This is the right-hand shell of a survey drone's fuselage; a mirrored left one meets it at y 0. Datum: nose tip; x aft, y right, z up from the ground. Millimetres.
- Enclose two stacked batteries: x 162–362, 90 wide, z 110–240.
- Ends: nose cap at x 4, z 152; 47.8 motor cup to x 1,318, z 230, its M3 screws at x 1,302, 45° round.
- Wing lowered in: x 372–661, underside z 225.
- Hatches: above a line from (54, 200) to (328, 243); above z 247, x 690–885.
- Belly panel: x 363–626, below z 193; catch at x 496, z 197–202.
- Tail tubes, 7.9: x 1,155 and 1,205, from z 230, 38° up and straight down. Latch pin, 5: x 1,132; lead: x 1,180; both 38° up.
- M7 switch: x 735, z 222. Antenna: crown, x 980. Motor leads: 12 grommet, keel, x 1,290.
- Vent a controller at x 858–943.
- 200 a year.

The shell must be light, wrap the batteries and leave large openings for wing, hatches and belly. I form it from PC with a 1.0 mm wall; frames inside will keep its shape. Parting on the centre plane leaves no undercut, so the half lifts straight off its mould.

It is widest at x 370, 87 mm from the centre, and slims to a 25 mm radius that closes round the motor cup. All openings are trimmed after forming. The wing gets 0.3 mm of gap, and the belly opening stands 0.25 mm back from its nominal line. The belly corners have a radius of about 20 mm, so that the thin edge has no sharp notch.

The tail tubes pass through 8.5 mm holes: they are guided by their sockets, not by this wall. Five slots across the keel from x 923 let the controller's warm air out, and four more open the side under the tail. Each is 4.5 mm wide.

CAD program (CadQuery, mm):

```python
"""Right fuselage half."""

import math
import cadquery as cq

SKIN = 0.8
HULL_WALL = 1.0
BUTT = 0.18
FILM = 0.08  # paint and filler under what is screwed to a shell
SEAM = 0.5  # gap round a hatch
DRAFT = 1.5
THRUST_Z, CONE_R, CONE_END = 230, 25, 1318
NOSE_Z, NOSE_CUT = 152, 4
FUSELAGE = (
    (2, 11, 141, 163, NOSE_Z, 2, 2),
    (5, 17, 135, 169, NOSE_Z, 2, 2),
    (13, 27, 123, 186, 153, 2, 2),
    (30, 40, 109, 207, 156, 2, 2.1),
    (65, 55, 98, 230, 162, 2, 2.3),
    (130, 71, 91, 256, 173, 2, 2.5),
    (240, 83, 86, 280, 188, 2, 2.7),
    (370, 87, 85, 291, 197, 2, 2.7),
    (500, 86, 87, 290, 198, 2, 2.7),
    (625, 79, 93, 286, 199, 2, 2.7),
    (750, 67, 106, 280, 201, 2, 2.5),
    (875, 53, 131, 272, 207, 2, 2.3),
    (1000, 40, 161, 265, 217, 2, 2.1),
    (1100, 32, 182, 260, 224, 2, 2),
    (1200, 27, 197, 257, 229, 2, 2),
    *((x, CONE_R, THRUST_Z - CONE_R, THRUST_Z + CONE_R, THRUST_Z, 2, 2) for x in (1280, 1300, CONE_END + 2)),
)
FRONT_HATCH_END, FRONT_HATCH_SLOPE, FRONT_HATCH_LENGTH = (328, 243), 9, 277
REAR_HATCH_X, REAR_HATCH_Z = (690, 885), 247
BELLY_X, BELLY_Z, BELLY_CORNER = (363, 626), 193, 20
CATCH_X = 496
CATCH_WIDTH = 10
CATCH_SLOT_Z = (197, 202)
VENT_WIDTH = 4.5
BELLY_VENTS, BELLY_VENT_LENGTH = [923 + 13 * k for k in range(5)], 45
TAIL_VENTS, TAIL_VENT_LENGTH = [(1144 + 11.5 * k, 209 + k) for k in range(4)], 16
LEAD_HOLE_X = 1290
LEAD_HOLE = 12
FIREWALL_SCREW_X = 1302
GNSS_X = 980
GNSS_Z = 270
WING_Z = 225
WING_X = (372, 661)
PANEL_GAP = 0.3
WING_NOSE, WING_FLAT = 0.033, 0.33  # Clark Y, its chord at 2 degrees
WING_FLOOR = WING_Z + SKIN
TAIL_VEE = 38
LATCH_PIN = 5
TAIL_TUBE_X = (1155, 1205)
TAIL_LATCH_X = 1132
TAIL_PLUG_X = 1180
RADIO_Z = 188
SWITCH_BUSH = 7
SWITCH_X, SWITCH_Z = 735, 222  # in the right-hand wall


def barrel(d, start, end):
    """A cylinder from one point to another."""
    way = end - start
    return cq.Workplane(cq.Plane(origin=start, normal=way)).circle(d / 2).extrude(way.Length)


def about(middle, size):
    return middle - size / 2, middle + size / 2


def window(x, z, radius):
    """A cutter for a rounded opening in the side, between the given limits."""
    return (
        cq.Workplane("XZ", origin=(x[0], 0, z[0]))
        .rect(x[1] - x[0], z[1] - z[0], centered=False)
        .extrude(-100)
        .edges("|Y")
        .fillet(radius)
    )


def eased(rows, count):
    """More rows, on curves that pass through the given ones without overshooting; they lie closer where the given ones do."""
    steps = [math.hypot(b[0] - a[0], max(abs(v - u) for u, v in zip(a[1:4], b[1:4]))) for a, b in zip(rows, rows[1:])]
    rates = [[(v - u) / h for u, v in zip(a, b)] for a, b, h in zip(rows, rows[1:], steps)]
    slopes = [rates[0], *([2 * p * q / (p + q) if p * q > 0 else 0 for p, q in zip(a, b)] for a, b in zip(rates, rates[1:])), rates[-1]]
    shares, out = [h ** 0.4 for h in steps], []
    for i in range(count):
        s, k = i * sum(shares) / (count - 1), 0
        while k < len(steps) - 1 and s > shares[k]:
            s, k = s - shares[k], k + 1
        t, h = s / shares[k], steps[k]
        out.append([(1 + 2 * t) * (1 - t) ** 2 * a + t * (1 - t) ** 2 * h * p + t * t * (3 - 2 * t) * b + t * t * (t - 1) * h * q
                    for a, b, p, q in zip(rows[k], rows[k + 1], slopes[k], slopes[k + 1])])
    return out


def ring(x, half, keel, crown, mid, above, below):
    """A section across x: two superellipse halves; a flat-sided one leans in from the widest line by the draft."""
    edges = []
    for side, high, n in ((-1, mid - keel, below), (1, crown - mid, above)):
        lean, points = high * math.tan(math.radians(DRAFT)) * math.tanh(4 * (n - 2) ** 2), []
        for k in range(13):
            c, s = math.cos(k * math.pi / 12), math.sin(k * math.pi / 12)
            r = (abs(c) ** n + abs(s) ** n) ** (-1 / n)
            points.append(cq.Vector(x, side * (half - lean * r * s) * r * c, mid + side * high * r * s))
        ends = [cq.Vector(0, -lean, up * high) * (side * math.pi / 12) for up in (1, -1)]
        edges.append(cq.Edge.makeSpline(points, tangents=ends, parameters=list(range(13)), scale=False))
    return cq.Wire.assembleEdges(edges)


def lofted(rows, depth):
    """The solid through the rows, so deep under their surface."""
    rings = []
    for k, (x, half, keel, crown, *rest) in enumerate(rows):
        a, b = rows[max(k - 1, 0)], rows[min(k + 1, len(rows) - 1)]
        wide, low, high = ((b[i] - a[i]) / (b[0] - a[0]) for i in (1, 2, 3))
        shift = depth * wide / math.hypot(1, wide)
        rings.append(ring(x + shift, half - depth / math.hypot(1, wide), keel + low * shift + depth * math.hypot(1, low),
                          crown + high * shift - depth * math.hypot(1, high), *rest))
    return cq.Solid.makeLoft(rings)


CHORD_STEPS = [1 - math.cos(k * math.pi / 40) for k in range(21)]


def foil_point(u, out):
    """(x, z) at that share of the chord, so far outside the wing's lower inner surface."""
    lead, chord = WING_X[0] + SKIN, WING_X[1] - WING_X[0] - SKIN

    def at(v):
        return WING_FLOOR + chord * WING_NOSE * max(1 - math.sqrt(v / WING_FLAT), 0) ** 3

    if u < 1e-6:
        return lead - out, at(0)
    slope = (at(u + 1e-5) - at(u - 1e-5)) / (2e-5 * chord)
    if u > 0.5:
        return lead + chord * u, at(u) - out * math.hypot(1, slope)
    return lead + chord * u + out * slope / math.hypot(1, slope), at(u) - out / math.hypot(1, slope)


def wing_seat(gap):
    """The room that the wing takes as it is lowered into place."""
    points = [foil_point(u, SKIN + gap) for u in CHORD_STEPS]
    front, (back, z) = points[0][0], points[-1]
    return (
        cq.Workplane("XZ")
        .spline(points, parameters=list(range(len(points))))
        .lineTo(back + gap, z)
        .lineTo(back + gap, z + 100)
        .lineTo(front, z + 100)
        .close()
        .extrude(-100)
    )


def radial(x, angle, r):
    """A point at that distance from the thrust line, at that angle above the right-hand side."""
    a = math.radians(angle)
    return cq.Vector(x, r * math.cos(a), THRUST_Z + r * math.sin(a))


def fuselage_bores():
    """Diameter, outer end and inner end of each round hole that both halves have."""
    tail = [(TAIL_LATCH_X, LATCH_PIN + 1), (TAIL_PLUG_X, 6), *((x, 8.5) for x in TAIL_TUBE_X)]
    screw_r = CONE_R + FILM
    return [*((d, radial(x, TAIL_VEE, 34), radial(x, TAIL_VEE, 20)) for x, d in tail),
            *((8.5, radial(x, -90, 44), radial(x, -90, 26)) for x in TAIL_TUBE_X),
            (LEAD_HOLE, radial(LEAD_HOLE_X, -90, CONE_R + 1), radial(LEAD_HOLE_X, -90, 18)),
            (11, cq.Vector(GNSS_X, 0, GNSS_Z), cq.Vector(GNSS_X, 0, GNSS_Z - 12)),
            *((3.4, radial(FIREWALL_SCREW_X, a, screw_r + 1), radial(FIREWALL_SCREW_X, a, screw_r - 4)) for a in (45, -45))]


def switch_bore(hull):
    """Diameter, outer end and inner end of the switch's hole, square to the hull."""
    ray = cq.Edge.makeLine(cq.Vector(SWITCH_X, 0, SWITCH_Z), cq.Vector(SWITCH_X, 200, SWITCH_Z))
    vertex = cq.Workplane(obj=ray.intersect(hull)).vertices(">Y").val()
    spot = vertex.Center()
    normal = min(hull.Faces(), key=lambda f: f.distance(vertex)).normalAt(spot)
    return SWITCH_BUSH + 0.2, spot + normal, spot - normal * 5


rows = eased(FUSELAGE, 44)
hull = lofted(rows, 0)

half = (
    cq.Workplane(obj=hull)
    .intersect(
        cq.Workplane("XY", origin=(NOSE_CUT + BUTT / 2, BUTT / 2, 0))
        .box(CONE_END - NOSE_CUT - BUTT, 100 - BUTT / 2, 300, centered=False)
    )
    .cut(cq.Workplane(obj=lofted(rows, HULL_WALL)))
)

# hatches
front_hatch = (
    cq.Workplane("XZ", origin=(FRONT_HATCH_END[0], 0, FRONT_HATCH_END[1]))
    .transformed(rotate=(0, 0, FRONT_HATCH_SLOPE))
    .center(-FRONT_HATCH_LENGTH, 0)
    .rect(FRONT_HATCH_LENGTH, 80, centered=False)
    .extrude(-100)
    .edges("|Y")
    .fillet(2)
)
half = half.cut(front_hatch).cut(window(REAR_HATCH_X, (REAR_HATCH_Z, REAR_HATCH_Z + 80), 2))

# belly opening and its catch
gap = SEAM / 2
half = half.cut(window((BELLY_X[0] - gap, BELLY_X[1] + gap), (0, BELLY_Z + gap), BELLY_CORNER + gap))
half = half.cut(window(about(CATCH_X, CATCH_WIDTH + 5), CATCH_SLOT_Z, 2))

# wing seat
half = half.cut(wing_seat(PANEL_GAP))
half = half.cut(
    cq.Workplane("XZ")
    .center(WING_X[1] - 1, WING_Z + 1)
    .circle(VENT_WIDTH / 2)  # relief for the wing's trailing edge
    .extrude(-100)
)

# vents
half = half.cut(cq.Workplane("XZ").pushPoints(TAIL_VENTS).slot2D(TAIL_VENT_LENGTH, VENT_WIDTH, 90).extrude(-100))
half = half.cut(
    cq.Workplane("XY")
    .pushPoints([(x, 0) for x in BELLY_VENTS])
    .slot2D(BELLY_VENT_LENGTH, VENT_WIDTH, 90)
    .extrude(RADIO_Z)
)

# round holes
for bore in (*fuselage_bores(), switch_bore(hull)):
    half = half.cut(barrel(*bore))

result = half
```
